The white outer skin of a delivery robot's arch covers one upright from the shoulder to beneath the base, 3,000 a year, and is the first thing guests see. Heights are from the floor, x from the robot's centre and y from the drive axle: the upright, 60 mm wide, leans in by 1 degree, with its outer face at x 245 at height 150, where it has two M4 threads at y ±22; an inner lining offers seats 6 mm further in than that face, for 3.5 mm tapping screws at heights 400, 620, 840 and 1030, y ±42. A 172 x 50 mm tyre centred at x 190, height 86 ± 10, must pass through the skin where it turns under the base, the base's side stands at x 246 at height 87 and has to be overlapped, at least 20 mm must stay free above the floor, and nothing may stand further out than x 300.

A long skin that curves both ways, needs hidden screw bosses and must look flawless is injection moulded in ABS, 3.5 mm thick, and painted white. It draws sideways, square to the lean, so the turned-under foot and the shoulder both come out of the mould.

Over the upright the skin is 124 mm wide. Towards the base it spreads to about 450 mm and curls under with an 85 mm radius, so it laps over the base's side and ends about 25 mm above the floor. Rolled edges stiffen it and hide the joint with the lining.

Eight bosses take screws from the lining's side, so none shows on the tall part. Two sunk M4 screws hold the foot to the upright. A notch 182 mm long, reaching 48 mm above the floor, lets the tyre through with at least 6 mm to spare at its top corners.

CAD program (CadQuery, mm):

```python
"""Side cover."""

import math
import cadquery as cq

CROWN_Z = 1247
LEAN = 1
HEEL_X, HEEL_Z, HEEL_R = 172, 110, 85
SHOULDER_Z, SHOULDER_R = 1135, 94
WALL = 3
COVER_WALL = 3.5
DRAFT = 1
HALF_DEPTH = [(-14, 226), (15, 213), (50, 189), (85, 164), (177, 112), (220, 94), (300, 72), (420, 62), (1500, 62)]
COVER_RIM = [(-14, 7), (1170, 7), (1225, 12), (1280, 17), (1400, 19), (1500, 19)]
COVER_START = -14
COVER_END = 1182
EDGE_ANGLE = 75
LINER_SCREW_Y, LINER_SCREW_Z, LINER_SCREW_DEPTH = 42, (400, 620, 840, 1030), 17
COVER_SCREW_Z, WHEEL_NOTCH = 150, (182, 48)
POST_DEPTH = 11
POST_SCREW_Y = 22
CLEAR = {2: 2.4, 3: 3.4, 3.5: 4, 4: 4.5, 5: 5.5, 6: 6.6}
PILOT, BOSS_D = 2.8, 7.5  # for the 3.5 tapping screw
SIDES = (-1, 1)
SIN, COS = math.sin(math.radians(LEAN)), math.cos(math.radians(LEAN))
SHOULDER_X = HEEL_X + (HEEL_R - SHOULDER_R - (SHOULDER_Z - HEEL_Z) * SIN) / COS
CROWN_R = (SHOULDER_X**2 / (CROWN_Z - SHOULDER_Z - SHOULDER_R) + CROWN_Z - SHOULDER_Z + SHOULDER_R) / 2
CROWN_ANGLE = math.acos(SHOULDER_X / (CROWN_R - SHOULDER_R))
HEEL_RUN, SHOULDER_RUN = HEEL_Z + HEEL_R * SIN, SHOULDER_Z + SHOULDER_R * SIN
CROWN_RUN = SHOULDER_RUN + SHOULDER_R * (CROWN_ANGLE - math.radians(LEAN))
APEX_RUN = CROWN_RUN + CROWN_R * (math.pi / 2 - CROWN_ANGLE)


def blend(rows, run):
    """The value at that run, on a smooth curve through the rows that never overshoots them."""
    run = min(run, 2 * APEX_RUN - run)
    rates = [(b[1] - a[1]) / (b[0] - a[0]) for a, b in zip(rows, rows[1:])]
    slopes = [rates[0], *(2 * p * q / (p + q) if p * q > 0 else 0 for p, q in zip(rates, rates[1:])), rates[-1]]
    k = sum(run > row[0] for row in rows[1:-1])
    (start, a), (end, b) = rows[k : k + 2]
    t = (run - start) / (end - start)
    return a + (b - a) * t * t * (3 - 2 * t) + (end - start) * t * (1 - t) * ((1 - t) * slopes[k] - t * slopes[k + 1])


def side_x(z, depth=0):
    """x of the right side at that height and depth under the white skin."""
    return HEEL_X + (HEEL_R - depth - (z - HEEL_Z) * SIN) / COS


def on_side(run, y=0, depth=0, way=1):
    """A place in the right upright, its z pointing out (1) or in (-1) and its x up."""
    origin = (side_x(run) - depth * COS, y, run - depth * SIN)
    return cq.Location(cq.Plane(origin, (-SIN, 0, COS), (way * COS, 0, way * SIN)))


def station(run):
    """The plane across the arch at that run: x fore and aft, y the depth under the skin."""
    hand, run, angle = (1 if run <= APEX_RUN else -1), min(run, 2 * APEX_RUN - run), math.radians(LEAN)
    if run < HEEL_RUN:
        x, z, r, angle = HEEL_X, HEEL_Z, HEEL_R, angle + (run - HEEL_RUN) / HEEL_R
    elif run < SHOULDER_RUN:
        x, z, r = side_x(run), run, 0
    elif run < CROWN_RUN:
        x, z, r, angle = SHOULDER_X, SHOULDER_Z, SHOULDER_R, angle + (run - SHOULDER_RUN) / SHOULDER_R
    else:
        x, z, r, angle = 0, CROWN_Z - CROWN_R, CROWN_R, CROWN_ANGLE + (run - CROWN_RUN) / CROWN_R
    out = cq.Vector(hand * math.cos(angle), 0, math.sin(angle))
    return cq.Plane(cq.Vector(hand * x, 0, z) + out * r, (0, 1, 0), out.cross(cq.Vector(0, 1, 0)))


def along_arch(section, start, end, step):
    count = math.ceil((end - start) / step)
    runs = [start + (end - start) * k / count for k in range(count + 1)]
    return cq.Solid.makeLoft([section(run) for run in runs])


def cover_section(run):
    """The white skin: a slight crown between two rolled edges."""
    half, rim, turn = blend(HALF_DEPTH, run), blend(COVER_RIM, run), math.radians(EDGE_ANGLE)
    roll = rim - 1
    x, y = half - roll * math.sin(turn), rim + roll * math.cos(turn)
    meet = math.asin(x / ((x * x + y * y - roll * roll) / (2 * (y - roll)) - roll))
    arcs = []
    for wall in (0, COVER_WALL):
        last = math.acos((y - rim) / (roll - wall))
        for s in SIDES:
            arcs.append([(s * (x + (roll - wall) * math.sin(a)), y - (roll - wall) * math.cos(a)) for a in (meet, (meet + last) / 2, last)])
    outer_left, outer_right, inner_left, inner_right = arcs
    return (
        cq.Workplane(station(run))
        .moveTo(*outer_left[2])
        .threePointArc(outer_left[1], outer_left[0])
        .threePointArc((0, 0), outer_right[0])
        .threePointArc(outer_right[1], outer_right[2])
        .lineTo(*inner_right[2])
        .threePointArc(inner_right[1], inner_right[0])
        .threePointArc((0, COVER_WALL), inner_left[0])
        .threePointArc(inner_left[1], inner_left[2])
        .close()
        .val()
    )


def peg(d, length, start=0, draft=DRAFT):
    """A boss or core pin that widens along z from its tip."""
    return cq.Solid.makeCone(d / 2, d / 2 + length * math.tan(math.radians(draft)), length, cq.Vector(0, 0, start))


def boss(length, deep=12):
    """A boss for a tapping screw, its tip at z = 0."""
    return peg(BOSS_D, length).cut(peg(PILOT + 0.1, deep, draft=-0.55))


def well(length, screw, d=9, floor=WALL):
    """The recess and hole for a sunk screw, from the far face of its floor."""
    return peg(d, length, floor).fuse(peg(CLEAR[screw], floor + 1, -0.5))


cover = cq.Workplane(obj=along_arch(cover_section, COVER_START, COVER_END, 20))

# wheel notch
notch = (
    cq.Workplane("YZ", origin=(HEEL_X, 0, 0))
    .placeSketch(cq.Sketch().rect(WHEEL_NOTCH[0], 2 * WHEEL_NOTCH[1]).vertices().fillet(8))
    .extrude(HEEL_R, taper=1.5)
)
cover = cover.cut(notch)

for z in LINER_SCREW_Z:
    for s in SIDES:
        place = on_side(z, s * LINER_SCREW_Y, LINER_SCREW_DEPTH)
        cover = cover.union(cq.Workplane(obj=boss(LINER_SCREW_DEPTH - WALL).moved(place)))

for s in SIDES:
    place = on_side(COVER_SCREW_Z, s * POST_SCREW_Y, POST_DEPTH)
    cover = cover.union(cq.Workplane(obj=peg(14, POST_DEPTH - 2).moved(place)))
    cover = cover.cut(cq.Workplane(obj=well(POST_DEPTH, 4).moved(place)))

result = cover
```
